We need the body of an idle roller that guides plastic film through a slitting machine. The film itself turns it, at up to 350 m/min, and pulls on it with up to 400 N spread over the 1,300 mm face. A 3 mm rubber cover with a 90 mm bore will be moulded on over the full length; its mould centres on your end bores. A turned bearing end is bonded into each end of the roller, with a spigot 79.96 mm in diameter and 25 mm long. The film must run straight, so the middle may bow no more than 0.3 mm. Dry indoor use. Five go in each machine, 200 a year.

Because the film has to drag this roller up to speed, I want it light. In 6061-T6 aluminium it weighs about 5 kg; the same tube in steel would weigh about 15 kg.

It is 90 mm outside, to suit the cover, and 1,300 mm long. The bore is 79 mm, opened to 80 mm for 27 mm at each end. That gives the 79.96 mm spigots 0.04 mm for the adhesive and 2 mm of spare depth. The step also keeps the precise work inside to two short seats that can be reached from the ends.

With I of about 1.31 million mm⁴, 400 N spread along the face bows the tube about 0.13 mm, under half of what is allowed.

The tube is sawn, then its outside, seats and ends are turned, as aluminium would clog a grinding wheel. The seats matter most, since both the bearings and the rubber mould take their centre from them.

CAD program (OpenSCAD, mm):

```openscad
// Guide tube.

$fn = 192;

FACE = 1300;
ROLLER_WALL = 5;
TUBE_SEAT = 27;

d = 90;
length = FACE;
wall = ROLLER_WALL;

seat = d - 2 * wall;

eps = 0.01;

difference() {
    cylinder(d = d, h = length);

    translate([0, 0, -eps])
        cylinder(d = seat - 1, h = length + 2 * eps);

    translate([0, 0, -eps])
        cylinder(d = seat, h = TUBE_SEAT + eps);

    translate([0, 0, length - TUBE_SEAT])
        cylinder(d = seat, h = TUBE_SEAT + eps);
}
```
